- Holds the small air cylinder that stops circuit boards on a conveyor, and lets it be moved for boards 50 to 420 mm long.
- Datum: the rail's vertical inner face, and on it a level row of M4 threads, 24 mm apart.
- Cylinder: 27.5 mm square, 33 long, upright, its top 20 above the row. Its two M4 threads face the rail, 18 apart and 1.5 below the row.
- The belt's return run passes 18 above the row, between 1 and 6 mm from the rail's face.
- A table rises to 18 below the row.
- A 2 kg board arrives at 300 mm/s (0.09 J), 41 above the row.
- Indoor, some solder paste. 100 needed yearly.

The cylinder has to reach up beside the belt, so this plate is first of all a spacer. At 8 mm thick it keeps the cylinder 2 mm clear of the belt's inner edge. Its height of 26 leaves 5 mm to the belt above and 5 to the table below.

A 4.5 mm slot beside the cylinder gives the adjustment. Its end centres are 49 apart, just over two thread pitches, so at least two M4 screws always find a thread and the plate cannot turn. Sliding within the slot covers the steps between threads.

The cylinder's two screws come from the rail side, with heads sunk 4.5 mm so that the plate lies flat on the rail. The cylinder is therefore fitted first. The piece is milled from 6061 plate, a plain outline with one slot and two counterbored holes.

With the outline and the slot alone, the cylinder could not be fastened. Two 4.5 mm through holes therefore stand at x = -9 and 9, 1.5 below the slot's centre line, each counterbored 8 mm wide and 4.5 deep from the rail side (y = 0). This leaves 3.5 mm of plate under each head, and almost 4 mm between the nearer counterbore and the slot.

The part in CadQuery (millimetres):

```python
"""Stopper plate. Lies on the fixed rail's inner face, under the belt and above the table's reach."""

import cadquery as cq

STOPPER_PLATE_T = 8
STOPPER_SLOT = (19, 68)
CYLINDER_SCREWS = [(-9, -1.5), (9, -1.5)]  # x and z from the slot's centre line
HEAD_SEAT = (8, 4.5)  # width and depth of an M4 head's counterbore
CLEARANCE = {3: 3.4, 4: 4.5, 5: 5.5, 6: 6.6, 8: 9, 10: 11, 12: 13.5}

plate = (
    cq.Workplane("XZ")
    .moveTo(STOPPER_SLOT[1] / 2 - 4, 0)
    .rect(STOPPER_SLOT[1] + 24, 26)
    .extrude(-STOPPER_PLATE_T)
    .edges("|Y")
    .fillet(2)
)
plate = (
    plate.pushPoints([(sum(STOPPER_SLOT) / 2, 0)])
    .slot2D(STOPPER_SLOT[1] - STOPPER_SLOT[0] + CLEARANCE[4], CLEARANCE[4])
    .cutThruAll()
)
plate = plate.pushPoints(CYLINDER_SCREWS).cboreHole(CLEARANCE[4], *HEAD_SEAT)  # they enter from the rail side

result = plate
```
